Four short posts hang the frame of a block-gripping head from two beams above it.

- Above: a hollow-section beam, 80 mm wide with edges rounded at 10 mm, its underside 56 mm over the frame's deck.
- Below: the deck, 12 mm steel plate.
- Posts stand at x = ±260 and y = ±340 mm from the turning axis; the beams run along x, centred over the posts.
- Head and blocks weigh 1600 kg together, about 3.9 kN of pull on each post.
- The turning drive adds up to 1.1 kN sideways on each.
- The joint is never taken apart. Dusty hall.
- Quantity: 120 a year.

Strength asks for little here. What matters is that a welder can get round the post in a gap of only 56 mm, and that it does not rack when the head turns.

A length of S235 hollow section, 80 by 60 by 5, does this. The 60 mm side lies across the beam, on the flat between its rounded edges, which leave room for the weld on each side. The 80 mm side runs along the beam. The closed section is stiff both ways, and 263 mm of outline can be welded at each end.

The pull gives 3.9 kN / 1240 mm² = 3 MPa. The sideways 1.1 kN bends a post this short by a negligible amount. It is sawn square to 56 mm and needs no other work. Both ends are closed by the beam and the deck, and it is painted with the frame.

The model, in build123d:

```python
"""Crown post, built about its own middle; x runs along the beam, z up."""

from build123d import *

CUT = Mode.SUBTRACT
TIE = (80, 120, 5)
GUIDE_POST = (80, 60, 5)
BASE_BEAM = (80, 140, 5)
DECK_T = 15
DECK_TOP = 2450
RING_PLATE_T = 20
RING_PLATE_TOP = DECK_TOP - DECK_T - BASE_BEAM[1]
RING_H = 100
BED_T = 6
RING_PLATE_Z = RING_PLATE_TOP - RING_PLATE_T
RING_TOP = RING_PLATE_Z - BED_T
RING_Z = RING_TOP - RING_H
HEAD_TOP = RING_Z - BED_T
HEAD_PLATE_T = 25
CROWN_Z = HEAD_TOP - HEAD_PLATE_T - TIE[1] / 2
FRAME_TOP = 1950
HEAD_DECK_T = 12
section = GUIDE_POST
length = CROWN_Z - TIE[1] / 2 - FRAME_TOP - HEAD_DECK_T
plane = Plane.XY

w, h, wall = section
with BuildPart() as part:
    with BuildSketch(plane):
        RectangleRounded(w, h, 2 * wall)
        RectangleRounded(w - 2 * wall, h - 2 * wall, wall, mode=CUT)
    extrude(amount=length / 2, both=True)

result = part.part
```
